This door closes the AAA bay in the floor of a toy rover. A child's parent opens it with a screwdriver, and the screw must not come away from it. 60,000 a year.

Datum: rear axle's middle at floor level; x right, y forward, z up, in mm.

- Opening: x ±6.4, y 33.4 to 89.1, through a floor from z 14.6 to 15.8. It widens to 24.5 × 12.5 round y 53, and by a round lobe 7.6 wide out to the screw.
- The bay's rear wall, at y 36 to 37, leaves a passage 7.3 wide under it, up to z 17.3; the floor behind is clear.
- Screw: M2 × 6, head 4 × 1.6, shank waisted to 1.45 for 3.6 under the head. Its nut is fixed at x 10, y 80, from z 20.2. Round the screw, 6.7 across is free up to z 17.2.
- Cell: 10.5 across at most, axis x 0, z 21.3, weight 11.5 g.
- Nothing may stand below the floor.

One screw has to hold a door 55 mm long, so the other end needs a hook. A tongue 7 mm wide reaches 2.5 mm over the floor behind the opening; the door goes in tongue first and swings shut.

At the screw, a boss has an eye of 1.7 mm. The M2 thread is wound through it once, and then the 1.45 waist turns freely while the thread cannot fall back out. A well 1.6 mm deep sinks the head flush.

The plate is 1.2 mm ABS, injection moulded in a plain two-plate mould. Two ribs, 2.2 mm high, stiffen it along the cell and stand just clear of the cell's round. There is 0.15 mm of play round the edge, and 0.5 mm at the front, where the gate leaves its scar.

The part in CadQuery (millimetres):

```python
"""Battery door."""

import cadquery as cq

SIDES = (-1, 1)  # left, right
WALL = 1.2
DRAFT = 1
FLOOR_Z = 14.6
INNER_FLOOR = FLOOR_Z + WALL
SCOOP = (23, 11)
SCOOP_Y = 53
DOOR_HALF, DOOR_Y, DOOR_PLAY = 6.4, (33.4, 89.1), 0.15
DOOR_END = DOOR_Y[1] - 0.5  # the door's front edge leaves room for the scar of its gate
DOOR_RIB, DOOR_RIB_Y = (4.2, 5.4, 2.2), (37.4, 87)  # a rib on each side of the cell: its faces and height, and its ends
DOOR_TONGUE_W, DOOR_TONGUE_Y, DOOR_TONGUE_TOP = 7, (30.9, 39), 17.15  # it laps the floor by 2.5, and its cheeks run on between the ribs
DOOR_TONGUE = [(DOOR_TONGUE_Y[1], INNER_FLOOR - 0.5), (DOOR_TONGUE_Y[1], DOOR_TONGUE_TOP), (DOOR_TONGUE_Y[0], DOOR_TONGUE_TOP),
               (DOOR_TONGUE_Y[0], INNER_FLOOR + DOOR_PLAY), (DOOR_Y[0] + DOOR_PLAY, INNER_FLOOR + DOOR_PLAY), (DOOR_Y[0] + DOOR_PLAY, INNER_FLOOR - 0.5)]
DOOR_SCREW, DOOR_LOBE, DOOR_BOSS, DOOR_WELL, DOOR_EYE = (10, 80), 7.6, (6.4, 17.2), (4.4, 16.2), 1.7  # boss and well: diameter and top


def level(z):
    """Level plane: x and y."""
    return cq.Workplane("XY", origin=(0, 0, z))


def slab(z, u0, u1, v0, v1, height):
    return level(z).moveTo((u0 + u1) / 2, (v0 + v1) / 2).rect(u1 - u0, v1 - v0).extrude(height)


door = slab(FLOOR_Z, DOOR_PLAY - DOOR_HALF, DOOR_HALF - DOOR_PLAY, DOOR_Y[0] + DOOR_PLAY, DOOR_END, WALL).edges("|Z").fillet(0.8)
scoop = (
    level(FLOOR_Z)
    .moveTo(0, SCOOP_Y)
    .rect(*(size + 1.5 - 2 * DOOR_PLAY for size in SCOOP))
    .extrude(WALL)
    .edges("|Z")
    .fillet(3.7)
)
lobe = (
    level(FLOOR_Z)
    .moveTo(DOOR_SCREW[0] - DOOR_LOBE / 2, DOOR_SCREW[1])
    .slot2D(2 * DOOR_LOBE - 2 * DOOR_PLAY, DOOR_LOBE - 2 * DOOR_PLAY)
    .extrude(WALL)
)
door = door.union(scoop).union(lobe)

tongue = cq.Workplane("YZ").polyline(DOOR_TONGUE).close().extrude(DOOR_TONGUE_W / 2, both=True)
door = door.union(tongue)
door = door.cut(slab(INNER_FLOOR, WALL - DOOR_TONGUE_W / 2, DOOR_TONGUE_W / 2 - WALL, DOOR_Y[0] + 1.5, DOOR_TONGUE_Y[1], 2))

for s in SIDES:
    rib = (
        level(INNER_FLOOR)
        .moveTo(s * (DOOR_RIB[0] + DOOR_RIB[1]) / 2, sum(DOOR_RIB_Y) / 2)
        .rect(DOOR_RIB[1] - DOOR_RIB[0], DOOR_RIB_Y[1] - DOOR_RIB_Y[0])
        .extrude(DOOR_RIB[2], taper=DRAFT)
    )
    door = door.union(rib)

boss = level(INNER_FLOOR).moveTo(*DOOR_SCREW).circle(DOOR_BOSS[0] / 2).extrude(DOOR_BOSS[1] - INNER_FLOOR, taper=DRAFT)
door = door.union(boss)
for diameter, top in (DOOR_WELL, (DOOR_EYE, DOOR_BOSS[1])):
    door = door.cut(level(FLOOR_Z).moveTo(*DOOR_SCREW).circle(diameter / 2).extrude(top - FLOOR_Z))

result = door
```
